This part covers and holds the winding of a small ring transformer. Take the ring's axis and mid-plane as datum, with y up. The wound ring has a 50 mm bore, is 68 mm outside and 32 mm wide.

Its two ends become leads in 2.8 mm sleeving. Both leave through the outer rim near the top: one 10 degrees left of centre and about 12 mm in front of the mid-plane, the other 10 degrees right and 12 mm behind. Each rises along the ring's axis at only 20 degrees to the surface. A plastic tunnel inside the bore leaves 0.7 mm a side for your part and all play. The coil runs warm, below 100 °C, and is shut in a case. Yearly need: 100,000.

With 0.7 mm in the bore for both cover and play, thin tape is the obvious choice. Two half-lapped layers of 0.05 mm polyester, put on by a toroidal taping machine, make 0.2 mm and leave 0.5 mm free.

The leads come out between the laps, so nothing is cut. Each opening is 3.1 mm wide, which gives the 2.8 mm sleeve 0.15 a side. It is 8 mm long in the axial direction, because a sleeve that leaves at 20 degrees crosses the surface as a long oval: 2.8 / sin 20° is about 8 mm. The two openings lie 10 degrees either side of the top, one toward each shoulder, so the leads set off in opposite directions and stay apart.

The model, in FreeCAD:

```python
"""Outer wrap."""

import FreeCAD as App
import Part
from FreeCAD import Vector

PLAY = 0.15
CORE_ID = 53
CORE_OD = 65
CORE_W = 29
CORE_WRAP_T = 0.6
WINDING_T = 0.9
OUTER_WRAP_T = 0.2
RING_R, CORE_BUILD = (CORE_OD + CORE_ID) / 4, (CORE_OD - CORE_ID) / 2
LEAD_D, LEAD_ANGLE, LEAD_SLIT = 2.8, 10, 8  # over the sleeve; off the coil's top; along the outer wrap
SIDES = (-1, 1)


def wound_core(thickness):
    """The core with all that is wound on it, rounded at the shoulders."""
    width = CORE_W + 2 * thickness
    base = Vector(0, 0, -width / 2)
    ring = Part.makeCylinder(CORE_OD / 2 + thickness, width, base)
    ring = ring.cut(Part.makeCylinder(CORE_ID / 2 - thickness, width, base))
    shoulders = [e for e in ring.Edges if isinstance(e.Curve, Part.Circle)]
    return ring.makeFillet(thickness, shoulders)


def layer(under, thickness):
    """A layer round the core, over what is wound under it."""
    return wound_core(under + thickness).cut(wound_core(under))


def slot(length, width, y, z):
    """A slot along Z, facing Y, centred on x = 0."""
    r = width / 2
    low, high = z - length / 2 + r, z + length / 2 - r
    return Part.Face(Part.Wire([
        Part.LineSegment(Vector(-r, y, low), Vector(-r, y, high)).toShape(),
        Part.Arc(Vector(-r, y, high), Vector(0, y, high + r), Vector(r, y, high)).toShape(),
        Part.LineSegment(Vector(r, y, high), Vector(r, y, low)).toShape(),
        Part.Arc(Vector(r, y, low), Vector(0, y, low - r), Vector(-r, y, low)).toShape(),
    ]))


wrap = layer(CORE_WRAP_T + WINDING_T, OUTER_WRAP_T)
# The leads come out between the laps, one at each shoulder
for side in SIDES:
    z = side * (CORE_W + LEAD_D - LEAD_SLIT) / 2
    slit = slot(LEAD_SLIT, LEAD_D + 2 * PLAY, RING_R, z).extrude(Vector(0, CORE_BUILD, 0))
    slit.rotate(Vector(0, 0, 0), Vector(0, 0, 1), side * LEAD_ANGLE)
    wrap = wrap.cut(slit)

result = wrap
Part.show(result)
```
